- Joins a motor to the clamps on a quadcopter's arm. Four per craft, 2,000 a year.
- Datum: the motor's axis, with x outward along the arm.
- Below: four clamp posts, 6 mm wide, at x = ±25.5, y = ±11 mm, each with an M2.5 screw. Their tops lie 10 mm above the axis of a 16 mm tube.
- Above: the motor's flat base, with four M4 threads on a 30 mm circle, at 45° to the arm. The screws come from below.
- The motor's shaft ends in an 8.6 mm screw head, 0.5 mm above the base's face. It turns and must not rub.
- When the arms are folded, the next arm's share begins 27 mm to the side.
- Load: 35 N upward and 0.87 N·m about the motor's axis.
- Outdoors, dry, constant vibration.

This is a flat adapter between two hole patterns, so a routed plate does it: phenolic laminate, 2 mm thick.

The thrust bends the plate between the motor screws, at x = ±10.6 mm, and the clamps at ±25.5 mm. Each side carries half: 17.5 x 14.9 = 261 N·mm. The weakest section is across the middle hole, where 36 - 11 = 25 mm of plate is left, so the stress is at most 261 / (25 x 2² / 6) = 15.7 MPa. That is low, and 2 mm is enough.

An 11 mm hole in the middle clears the shaft's 8.6 mm screw head. The clamp holes are 2.9 mm, with 4 mm of plate beyond them at the outer end.

The half width is 18 mm at the motor and 15 mm at the clamps, well inside the 27 mm that folding allows. The outer corners have 3 mm radii.

Toward the hub the plate runs on to x = -68 mm as a 26 mm wide tail with four slots of 12 x 5 mm.

The model, in FreeCAD:

```python
"""Motor plate."""

import FreeCAD as App
import Part
from FreeCAD import Vector
from math import sin, sqrt, tan

SIDES = (1, -1)
CORNERS = [(1, 1), (-1, 1), (-1, -1), (1, -1)]
CLEAR = {2: 2.4, 2.5: 2.9, 3: 3.4, 4: 4.5}
PLATE_T = 2
CLAMP_X, CLAMP_Y = 25.5, 11
MOUNT_RIM = [(31, 15), (17, 15), (12, 18), (-12, 18), (-17, 15), (-31, 15), (-36, 13), (-68, 13)]  # one half
MOUNT_SLOTS, MOUNT_SLOT = (-42, -58), (12, 5, 6)  # places; length, width, offset
MOUNT_EYE = 11
MOTOR_PCD = 30  # four M4 of a 42 mm outrunner


def four(x, y):
    return [(sx * x, sy * y) for sx, sy in CORNERS]


def rounded(points, radius):
    """A polygon with round corners."""
    corners, arcs = [Vector(x, y, 0) for x, y in points], []
    for k, corner in enumerate(corners):
        back = (corners[k - 1] - corner).normalize()
        on = (corners[(k + 1) % len(corners)] - corner).normalize()
        half = back.getAngle(on) / 2
        leg = radius / tan(half)
        middle = (back + on).normalize() * (radius / sin(half) - radius)
        arcs.append((corner + back * leg, corner + middle, corner + on * leg))
    edges = []
    for k, arc in enumerate(arcs):
        edges.append(Part.LineSegment(arcs[k - 1][2], arc[0]).toShape())
        edges.append(Part.Arc(*arc).toShape())
    return Part.Face(Part.Wire(edges))


def hole(x, y, diameter):
    return Part.makeCylinder(diameter / 2, PLATE_T + 2, Vector(x, y, -1))


def slot(x, y, length, width):
    """A cutter for a slot along X, length over its round ends."""
    r, h = width / 2, (length - width) / 2
    a, b = Vector(x - h, y - r, -1), Vector(x + h, y - r, -1)
    c, d = Vector(x + h, y + r, -1), Vector(x - h, y + r, -1)
    wire = Part.Wire([
        Part.LineSegment(a, b).toShape(),
        Part.Arc(b, Vector(x + h + r, y, -1), c).toShape(),
        Part.LineSegment(c, d).toShape(),
        Part.Arc(d, Vector(x - h - r, y, -1), a).toShape(),
    ])
    return Part.Face(wire).extrude(Vector(0, 0, PLATE_T + 2))


MOTOR_SCREWS = four(MOTOR_PCD / sqrt(8), MOTOR_PCD / sqrt(8))

plate = rounded([*MOUNT_RIM, *[(x, -y) for x, y in reversed(MOUNT_RIM)]], 3).extrude(Vector(0, 0, PLATE_T))

cutters = [hole(0, 0, MOUNT_EYE)]  # clears the shaft's end screw
cutters += [slot(x, s * MOUNT_SLOT[2], *MOUNT_SLOT[:2]) for x in MOUNT_SLOTS for s in SIDES]
cutters += [hole(x, y, CLEAR[4]) for x, y in MOTOR_SCREWS]
cutters += [hole(x, y, CLEAR[2.5]) for x, y in four(CLAMP_X, CLAMP_Y)]

result = plate.cut(cutters)
Part.show(result)
```
